This is the fixed side wall of a lathe steady rest, and the guide for its slide. Datum: stroke axis at mid-height, x forward.

- The slide's flank runs along y 83.5 and presses with up to 1.4 kN; its rear end comes back to x −159.
- Covers above and below, 42 mm apart, end at x −198 and 9.5 and at y 108. Their M10 x 20 screws sit at x −184, −138, −81.5, −53 with 6 mm of cover under the head; 10.01 mm dowels at −117.5 and −9.5; M12 bracket screws pass at −161.5 and −31.5. All are at y 96.5.
- A cylinder block fills y 0 to 29.5 at the rear; chips must not get in beside it.
- Grease enters from outside at x −103, z 11, by an M10x1 fitting, and must leave at x −94 on the guide face.
- Outside, a warning plate on four 2 mm rivets, 17 x 30 pitch at x −33.5, and four more rivet holes for a later name plate, 34 x 30 at x −170.
- 200 a year.

A wall that both guides and spaces needs an accurate height and one accurate side face. I mill it from 42CrMo4 and grind the top, bottom and guide face, with an oiled finish. The side load is small for so long a face, so it stays unhardened.

The plan is an L. A leg reaches in to y 30 behind the slide and closes the housing beside the cylinder. Its front face at x −168 leaves the slide 9 mm.

M10 threads run 17 mm in from each face, over one 8.5 mm through hole, and the screws engage 14 mm. Dowel holes are 9.98 mm, a press fit, so the pins stay here when a cover comes off.

The grease fitting sits behind the point where grease must leave, so a 3 mm way slants forward from the bottom of its thread to the guide face. The rivet holes are blind, 4 mm deep.

The part in OpenSCAD (millimetres):

```openscad
// Rail.

$fn = 96;

M10 = [10, 1.5, 8.5];
M10_FINE = [10, 1, 9];
RUN_OUT = 3;  // pitches of drilled hole under a blind thread
LEAD_IN = 0.5;
RAIL_T = 42;
HALF_W = 108;
GUIDE_Y = 83.5;
FRONT_X = 9.5;
REAR_X = -198;
FRONT_CORNER_Y = 91;
REAR_CORNER = 7.5;
NOTCH_Y = 30;
BOLT_Y = 96.5;
SCREW_XS = [-184, -138, -81.5, -53];
MOUNT_XS = [-161.5, -31.5];
DOWEL_XS = [-117.5, -9.5];
SCREW_THREAD = 17;
MOUNT_HOLE = 13.5;
DOWEL_D = 10;
PRESS_UNDER = 0.02;
SIDE_SINK_D = 11.5;  // countersink of the lubrication port
LUBE_X = -103;
LUBE_Z = 11;
LUBE_THREAD = 10;
WAY_D = 3;  // of the grease way
// the way slants forward, and meets the slide's groove over the whole stroke
LUBE_OUT_X = -94;
LUBE_PIVOT = 5;
LUBE_WAY_L = 23;
// the rail's leg closes the housing beside the cylinder
LEG_X = -168;
LEG_R = 8.5;
SIDE = [
    [FRONT_X, FRONT_CORNER_Y],
    [0, HALF_W],
    [REAR_X + REAR_CORNER, HALF_W],
    [REAR_X, HALF_W - REAR_CORNER],
    [REAR_X, NOTCH_Y]
];
RAIL_OUTLINE = concat(
    SIDE,
    [[LEG_X, NOTCH_Y]],
    [for (i = [0:24]) let (a = 180 - i * 90 / 24)
        [LEG_X + LEG_R + LEG_R * cos(a), GUIDE_Y - LEG_R + LEG_R * sin(a)]],
    [[FRONT_X, GUIDE_Y]]
);
RIVET_D = 2;
RIVET_DEPTH = 4;
WARNING_X = -33.5;
WARNING_PITCH = [17, 30];
NAME_X = -170;
NAME_PITCH = [34, 30];
eps = 0.01;

// Holes start at z = 0 and go down.
module blind_hole(d, depth, point = 118) {
    tip = point ? d / 2 / tan(point / 2) : 0;
    rotate_extrude()
        polygon([[0, -depth - tip], [d / 2, -depth], [d / 2, eps], [0, eps]]);
}

module tapped_hole(thread, depth, point = 118) {
    blind_hole(thread[0], depth, 0);
    blind_hole(thread[2], depth + RUN_OUT * thread[1], point);
}

module countersink(d) {
    translate([0, 0, -d / 2])
        cylinder(h = d / 2 + eps, r1 = 0, r2 = d / 2 + eps);
}

module bolt_row(xs) {
    for (x = xs)
        translate([x, BOLT_Y, 0])
            children();
}

module both_faces() {
    for (k = [0, 1])
        mirror([0, 0, k])
            translate([0, 0, RAIL_T / 2])
                children();
}

module on_side(x, z) {
    translate([x, HALF_W, z])
        rotate([-90, 0, 0])
            children();
}

module rivet_holes(x, pitch) {
    for (i = [1, -1], k = [1, -1])
        on_side(x + i * pitch[0] / 2, k * pitch[1] / 2)
            blind_hole(RIVET_D, RIVET_DEPTH);
}

// The outline, the upright holes and the lubrication port.
module rail_body() {
    difference() {
        linear_extrude(RAIL_T, center = true)
            polygon(RAIL_OUTLINE);
        bolt_row(MOUNT_XS)
            cylinder(h = RAIL_T + 2 * eps, d = MOUNT_HOLE, center = true);
        bolt_row(SCREW_XS) {
            cylinder(h = RAIL_T + 2 * eps, d = M10[2], center = true);
            both_faces()
                blind_hole(M10[0], SCREW_THREAD, 0);
        }
        bolt_row(DOWEL_XS) {
            cylinder(h = RAIL_T + 2 * eps, d = DOWEL_D - PRESS_UNDER, center = true);
            both_faces()
                countersink(DOWEL_D + 2 * LEAD_IN);
        }
        on_side(LUBE_X, LUBE_Z) {
            tapped_hole(M10_FINE, LUBE_THREAD);
            countersink(SIDE_SINK_D);
        }
    }
}

difference() {
    rail_body();
    translate([LUBE_X, HALF_W - LUBE_PIVOT, LUBE_Z])
        rotate([-90, 0, atan2(LUBE_OUT_X - LUBE_X, HALF_W - LUBE_PIVOT - GUIDE_Y)])
            blind_hole(WAY_D, LUBE_WAY_L);
    rivet_holes(WARNING_X, WARNING_PITCH);
    rivet_holes(NAME_X, NAME_PITCH);
}
```
